Design the holder for the lower bearing of a rotating eccentric, which hangs under an 18 mm aluminium plate. The datum is the plate's underside on the eccentric's axis.

The plate has a 65 mm through bore. The upper bearing, of the same size as the lower, is pressed in from above until it rests on your part, with its lower face 10.9 mm above the plate's underside; the bore below it is free to locate your part. The lower bearing is 50 × 65 × 7, with its lower face 22.1 mm under the plate. The eccentric between the bearings is 50 mm across and must turn freely. Three M4 threads in the plate lie at 39.5 mm radius, at 0° and ±90°. At 180° the plate ends 39.5 mm from the axis, and nothing may stick out past it.

A wheel below pushes the eccentric sideways, which puts 3,160 N on the lower bearing. Rain and road dirt reach the part. We build 80 a year.

The two bearings must line up, so the housing locates itself in the plate's own bore with a 10.9 mm long pilot. The pilot takes the side force; flange and screws keep the housing from tipping.

It is turned from thick 6061 tube. The bearing is pressed into a seat at the lower end, with 3 mm of wall round it. Behind the seat the bore narrows to 60 mm, which leaves a 2.5 mm shoulder for the outer ring and still clears the eccentric by 5 mm all round.

A 6 mm flange, 88 mm across, lies against the plate's underside and takes the three screws. A full circle would pass the plate's edge by 4.5 mm, so the mill trims that side to 36 mm from the axis. No screw sits there.

CAD program (FreeCAD, mm):

```python
"""Pinch housing. Holds the eccentric's lower bearing; the upper one sits in the plate, on this housing's pilot.

z = 0 is the housing's lower end, 22.1 under the plate's underside; z points up to the plate.
"""

import math
import FreeCAD as App
import Part
from FreeCAD import Vector


def polar(radius, degrees):
    return (radius * math.cos(math.radians(degrees)), radius * math.sin(math.radians(degrees)))


CLEAR = {3: 3.4, 4: 4.5, 5: 5.5, 6: 6.6, 8: 9.0}
LEAD_IN = 0.5
BEARING_GRIP = 0.01
WING_Z = 257
WING_T = 18
WING_TOP = WING_Z + WING_T
BEARING_61810 = (50, 65, 7)
END_PLAY = 0.05
TUBE_FLANGE_T = 6
PINCH_TUBE_Z, PINCH_TUBE_D, PINCH_RELIEF_D, PINCH_FLANGE_D, PINCH_FLANGE_TRIM = 234.9, 71, 60, 88, 8
PINCH_TUBE_SCREWS = [polar(39.5, a) for a in (-90, 0, 90)]


def turned(profile):
    """Revolves (radius, z) corners about Z."""
    points = [Vector(-r, 0, z) for r, z in profile]
    face = Part.Face(Part.makePolygon(points + points[:1]))
    return face.revolve(Vector(0, 0, 0), Vector(0, 0, 1), 360)


def steps(*lands, edge=LEAD_IN):
    """The outer (radius, z) corners of a turned piece from lands (diameter, from, to), with broken ends."""
    points = [p for d, low, high in lands for p in ((d / 2, low), (d / 2, high))]
    (r0, z0), (r1, z1) = points[0], points[-1]
    return [(r0 - edge, z0), (r0, z0 + edge), *points[1:-1], (r1, z1 - edge), (r1 - edge, z1)]


ECCENTRIC_BORE = BEARING_61810[1] - 2 * BEARING_GRIP
PINCH_SEAT, PINCH_TUBE_H = WING_Z - PINCH_TUBE_Z, WING_TOP - 2 * END_PLAY - BEARING_61810[2] - PINCH_TUBE_Z
PINCH_TUBE_PROFILE = [*steps((PINCH_TUBE_D, 0, PINCH_SEAT - TUBE_FLANGE_T), (PINCH_FLANGE_D, PINCH_SEAT - TUBE_FLANGE_T, PINCH_SEAT),
                             (ECCENTRIC_BORE - 0.04, PINCH_SEAT, PINCH_TUBE_H)), (PINCH_RELIEF_D / 2, PINCH_TUBE_H), (PINCH_RELIEF_D / 2, BEARING_61810[2]),
                      (ECCENTRIC_BORE / 2, BEARING_61810[2]), (ECCENTRIC_BORE / 2, LEAD_IN), (ECCENTRIC_BORE / 2 + LEAD_IN, 0)]

housing = turned(PINCH_TUBE_PROFILE)
# keeps the flange within the plate
housing = housing.common(Part.makeCylinder(PINCH_FLANGE_D / 2, PINCH_TUBE_H, Vector(PINCH_FLANGE_TRIM, 0, 0)))
for x, y in PINCH_TUBE_SCREWS:
    housing = housing.cut(Part.makeCylinder(CLEAR[4] / 2, TUBE_FLANGE_T, Vector(x, y, PINCH_SEAT - TUBE_FLANGE_T)))

result = housing
Part.show(result)
```
